We need the motor shaft of an electric random-orbit sander: 10,000 rpm, 0.14 N m lasting and 0.42 N m peak, 1,000 a year. Positions in mm from its upper end, downward:

- 0 to 6: 6901 bearing, bore 12 mm, which takes the push
- 7.5 to 10.5: trim weight, bore 15.1 mm with a flat 6.75 mm off the axis, bonded
- 10.5 to 25.5: rotor, bore 15 mm, bonded, pushed on from above
- 30 to 38: 6001 bearing, bore 12 mm
- from 41: the eccentric that drives the pad, bore 10 mm, 12.3 mm deep, with a sharp edge. A countersunk M4 screw comes up through its floor and an M4 set screw from the side at 50.3.

Trim weight and eccentric must point the same way. The sanding force is 30 N upward, at worst on the pad's edge, 66 mm off the axis. The trim weight's 27 g mm of unbalance bends the shaft by about 1 N m where the eccentric starts. The eccentric must come off for service.

At 10,000 rpm everything has to run true, so the shaft is turned in one piece, 53 mm long, and the bearing seats and the lower pin are ground.

It is thickest in the middle. A 17 mm collar stops the 15 mm rotor seat from below and the lower bearing from above. The upper bearing's ring rests on the rotor seat's shoulder, so the sanding push goes straight into it.

The lower end is a 10 mm pin. The eccentric is drawn up by the M4 end screw against the 12 mm shoulder, and the pin ends 0.3 mm short of the bore's floor so that the shoulder really meets. In a plain corner the grinding wheel would leave a radius of about 0.2 mm, and the bore's sharp edge would stand on that. So the pin has an undercut at the shoulder, 1 mm wide and 0.3 mm deep, with 0.2 mm radii in its corners. They end 0.1 mm below the pin's surface, and the bore's edge meets flat shoulder. Push and unbalance together bend the pin's root by 30 N × 66 mm + 1 N m = 3 N m. With the thread's core hole taken off, that gives about 31 MPa, and about 38 MPa in the undercut.

Two flats, each 0.8 mm deep and on the same side, set the angles: one under the trim weight, one under the set screw. 42CrMo4 leaves ample strength for the small pin and its thread.

The part in OpenSCAD (millimetres):

```openscad
/*
Sander shaft. z points down, toward the pad, and the shaft's upper end lies at z = 33: z is the brief's position plus 33.
Of the robot arm's joint (Module, STAR, CLUTCH, HUB) only SMALL.stack, the length of the motor's core, shapes this shaft.
*/

$fn = 96;

PILOT = 0.01;  // on the radius: the pin's play in the eccentric's bore
BOND = 0.025;  // for retaining compound
BEARING_GRIP = 0.004;  // k5, ground, against a shoulder
EDGE = 0.4;
SHIELD_THICK = 5;
SHAFT_FLAT = 0.8;
SMALL_STACK = 14;

SANDER_DECK = 36;
SANDER_STACK_Z = 44;
SANDER_FLOOR = 63;
ECCENTRIC_TOP = 74;
ECCENTRIC_FLOOR = 86.3;
TRIM_THICK = 3;

SANDER_SHIELD_Z = SANDER_DECK - SHIELD_THICK;
SANDER_RACE_Z = SANDER_SHIELD_Z + 2;
SANDER_PIN_R = 5;
SANDER_SEAT_R = 7.5;
SANDER_COLLAR = SANDER_STACK_Z + SMALL_STACK + 0.5;
COLLAR_R = 8.5;

// at the pin's shoulder: its radii end below the pin's surface, so that the eccentric's sharp-edged bore seats flat
UNDERCUT_WIDE = 1;
UNDERCUT_DEEP = 0.3;
UNDERCUT_R = 0.2;
SANDER_ROOT_R = SANDER_PIN_R - PILOT - UNDERCUT_DEEP;
SANDER_ROOT_END = ECCENTRIC_TOP + UNDERCUT_WIDE;
SANDER_FLAT_Z = ECCENTRIC_TOP + 6;
SANDER_TIP = ECCENTRIC_FLOOR - 0.3;
TRIM_Z = SANDER_STACK_Z - 0.5 - TRIM_THICK;

// end screw: M4, tapped blind
END_SCREW_D = 4;
END_SCREW_PITCH = 0.7;
END_SCREW_DEPTH = 10.5;

function arc(centre, r, from, to, steps = 8) =
    [for (i = [0:steps]) let (a = from + (to - from) * i / steps) centre + r * [cos(a), sin(a)]];

// (r, z), counter-clockwise
module sander_shaft_outline() {
    journal = 6 + BEARING_GRIP;
    seat = SANDER_SEAT_R - BOND;
    pin = SANDER_PIN_R - PILOT;
    shoulder = SANDER_RACE_Z + 6;

    polygon(concat(
        [
            [0, SANDER_RACE_Z],
            [journal - EDGE, SANDER_RACE_Z], [journal, SANDER_RACE_Z + EDGE],
            [journal, shoulder],
            [seat - 0.3, shoulder], [seat, shoulder + 0.3],
            [seat, SANDER_COLLAR],
            [COLLAR_R - 0.2, SANDER_COLLAR], [COLLAR_R, SANDER_COLLAR + 0.2],
            [COLLAR_R, SANDER_FLOOR - 0.3], [COLLAR_R - 0.3, SANDER_FLOOR],
            [journal, SANDER_FLOOR],
            [journal, ECCENTRIC_TOP - 0.3], [journal - 0.3, ECCENTRIC_TOP]
        ],
        arc([SANDER_ROOT_R + UNDERCUT_R, ECCENTRIC_TOP + UNDERCUT_R], UNDERCUT_R, 270, 180),
        arc([SANDER_ROOT_R + UNDERCUT_R, SANDER_ROOT_END - UNDERCUT_R], UNDERCUT_R, 180, 90),
        [
            [pin, SANDER_ROOT_END],
            [pin, SANDER_TIP - EDGE], [pin - EDGE, SANDER_TIP],
            [0, SANDER_TIP]
        ]
    ));
}

// A blind tapped hole, its mouth at z = 0
module tapped_hole(d, pitch, depth) {
    r = d / 2;
    core = (d - pitch) / 2;
    drilled = depth + 3 * pitch;
    above = 1;
    rotate_extrude()
        polygon([
            [0, -drilled - core * tan(20)], [core, -drilled], [core, -depth],
            [r, -depth], [r, above], [0, above]
        ]);
}

difference() {
    rotate_extrude() sander_shaft_outline();

    // flat on the pin
    translate([SANDER_PIN_R - SHAFT_FLAT, -SANDER_PIN_R, SANDER_FLAT_Z])
        cube([2, 2 * SANDER_PIN_R, 20]);

    // flat on the seat
    translate([SANDER_SEAT_R - SHAFT_FLAT, -SANDER_SEAT_R, TRIM_Z + TRIM_THICK - 20])
        cube([2, 2 * SANDER_SEAT_R, 20]);

    translate([0, 0, SANDER_TIP])
        tapped_hole(END_SCREW_D, END_SCREW_PITCH, END_SCREW_DEPTH);
}
```
